This part is the right flank of a detachable camera lift: it ties the arm's pivot to the front crosspiece, hooks onto the crawler and brings six thin wires to the pivot. From the pivot's axis, the crosspiece lies 205 to 222 mm forward and from 2 mm above to 88 mm below. The crawler's fixed stud, with a 7 mm neck, is 124 mm forward and 34.5 mm below. The lift comes down over it and then slides 26.5 mm back. A 5 mm link pin sits 24 mm forward and 20 mm below. Wires leave the crosspiece 215 mm forward and 64 mm below, and end in a 7 mm plug on the pivot's axis. Between body and stud head there are 5.5 mm; a cover on the body reaches up to 49.5 mm below the pivot. The plate sees at most 13 N m in its plane, in sewage. 300 a year.

The room beside the body asks for a flat plate. Its long outline with a hook slot is quick to cut by laser from 5 mm aluminium; holes and wire channel follow on the mill. The lower edge lies 48.4 mm below the pivot, and so passes 1.1 mm above the body's cover. A gap of 0.1 mm would let it rub or jam: the slot's play lets the plate sink 0.1 mm onto the stud, and since the lift's front is plugged into the crawler, the plate's rear end, three times as far from there as the stud, sinks 0.3 mm. That leaves 0.8 mm for the tolerances of plate and cover. The left plate needs the same gap; its designer is asked to raise its lower edge by 1 mm, to the same height.

The slot opens downward, 9 mm wide, then runs forward 7.2 mm high, so the stud enters from below and ends in a closed pocket as the lift slides back.

Wires clipped outside would be torn off. They lie in a channel 4.4 mm wide and 4 mm deep, which leaves 1 mm of floor; a step 8 mm wide and 0.8 mm deep takes a flush closing strip. The strip does not seal, so the channel is potted with epoxy round the wires to keep the sewage out.

The weakest section is above the slot's mouth, 17 mm high. There the channel runs along the middle, where bending stress is least: 13 N m over about 230 mm³ is 56 MPa. Three M3 screws hold the pivot and two M4 the crosspiece.

CAD program (CadQuery, mm):

```python
"""Right side plate. The origin is in the middle of the crawler's middle axle, with x to the right, y forward and z up; the pivot's axis is at y = -80, z = 78."""

from math import acos, atan2, cos, hypot, pi, sin
import cadquery as cq

SLIP = 0.05
PORT_Z = 14
FEED_D = 7
STUD_Y = 44
STUD_Z = 43.5
PIVOT_Y = -80
PIVOT_Z = 78
LINK_Y = 24
LINK_Z = -20
TRUNNION_PCD = 16
PLATE_X, PLATE_T, PLATE_LOW, STRIP_T, STRIP_W, CHANNEL_W, CHANNEL_DEEP = 37.2, 5, 29.6, 0.8, 8, 4.4, 4  # the lower edge clears the body's cover by 1.1
YOKE_REAR = 125
YOKE_FRONT = 142
EAR_TOP = 80
YOKE_DUCT = 135
NOSE_R = 13


def rounded(body, corners):
    """Fillets the edges along x at corners (y, z, radius)."""
    x = body.val().Center().x
    for y, z, r in corners:
        body = body.edges(cq.selectors.NearestToPointSelector((x, y, z))).fillet(r)
    return body


def band(width, depth, corners):
    """A round-ended strip along a line through corners, which starts and ends downward."""
    points, flanks, rounds = [cq.Vector(*c[:2]) for c in corners], {1: [], -1: []}, []
    for k, (corner, p) in enumerate(zip(corners, points)):
        a = (p - points[k - 1] if k else points[1] - p).normalized()
        b = (points[k + 1] - p).normalized() if k + 1 < len(points) else a
        for side, flank in flanks.items():
            q = p + cq.Vector(0, 0, 1).cross(a + b) * (side * width / 2 / (1 + a.dot(b)))
            flank.append((q.x, q.y))
            if len(corner) > 2:
                turn = 1 if a.cross(b).z > 0 else -1
                rounds.append((q.x, q.y, corner[2] - side * turn * width / 2))
    left, right = flanks[1], flanks[-1][::-1]
    strip = (
        cq.Workplane("YZ", origin=(face, 0, 0))
        .polyline(left)
        .threePointArc((points[-1].x, points[-1].y - width / 2), right[0])
        .polyline(right[1:], includeCurrent=True)
        .threePointArc((points[0].x, points[0].y + width / 2), left[0])
        .close()
        .extrude(-depth)
    )
    return rounded(strip, rounds)


PLATE_CHANNEL = [(PIVOT_Y, PIVOT_Z), (PIVOT_Y, 42, 10), (-20, 42, 15), (0, 55.5, 15), (108, 55.5, 15), (YOKE_DUCT, 26, 10), (YOKE_DUCT, PORT_Z)]

face = PLATE_X + PLATE_T
rear, knee = (PIVOT_Y - NOSE_R, PLATE_LOW), (-42, 64)
corners = [
    (*rear, 3), (YOKE_REAR, PLATE_LOW, 4), (YOKE_REAR, -8, 3), (YOKE_FRONT, -8, 3), (YOKE_FRONT, EAR_TOP, 3),
    (112, EAR_TOP, 5), (98, 64, 8), (*knee, 15),
]

# the nose runs round the pivot, tangent to the lines from the knee and to the rear
dy, dz = knee[0] - PIVOT_Y, knee[1] - PIVOT_Z
start = atan2(dz, dy) + acos(NOSE_R / hypot(dy, dz))
middle = (start + pi) / 2
plate = (
    cq.Workplane("YZ", origin=(PLATE_X, 0, 0))
    .polyline([c[:2] for c in corners] + [(PIVOT_Y + NOSE_R * cos(start), PIVOT_Z + NOSE_R * sin(start))])
    .threePointArc((PIVOT_Y + NOSE_R * cos(middle), PIVOT_Z + NOSE_R * sin(middle)), (PIVOT_Y - NOSE_R, PIVOT_Z))
    .close()
    .extrude(PLATE_T)
)
plate = rounded(plate, corners)

# hooks on the crawler's stud
hook_rounds = [
    (STUD_Y - 22, STUD_Z - 3.6, 2), (STUD_Y + 4, STUD_Z - 3.6, 3.5), (STUD_Y + 4, STUD_Z + 3.6, 3.5),
    (STUD_Y - 31, STUD_Z + 3.6, 3.5),
]
hook = (
    cq.Workplane("YZ", origin=(PLATE_X, 0, 0))
    .polyline([(STUD_Y - 31, 20), (STUD_Y - 22, 20)] + [c[:2] for c in hook_rounds])
    .close()
    .extrude(PLATE_T)
)
plate = plate.cut(rounded(hook, hook_rounds))

# link, trunnion screws (M3) and yoke screws (M4)
r = TRUNNION_PCD / 2
plate = (
    plate.copyWorkplane(cq.Workplane("YZ", origin=(face, 0, 0)))
    .pushPoints([(PIVOT_Y + LINK_Y, PIVOT_Z + LINK_Z)])
    .hole(5.1)
    .pushPoints([(PIVOT_Y + r, PIVOT_Z), (PIVOT_Y, PIVOT_Z + r), (PIVOT_Y - r, PIVOT_Z)])
    .cskHole(3.4, 2.24 * 3, 90)
    .pushPoints([(134, 0), (134, 45)])
    .cskHole(4.5, 2.24 * 4, 90)
)

for width, depth in ((STRIP_W, STRIP_T), (CHANNEL_W, CHANNEL_DEEP)):  # wire channel
    plate = plate.cut(band(width, depth, PLATE_CHANNEL))
plate = (
    plate.copyWorkplane(cq.Workplane("YZ", origin=(face, 0, 0)))
    .pushPoints([PLATE_CHANNEL[0]])
    .hole(FEED_D + SLIP)
    .pushPoints([PLATE_CHANNEL[-1]])
    .hole(CHANNEL_W - 0.2)
)

result = plate
```
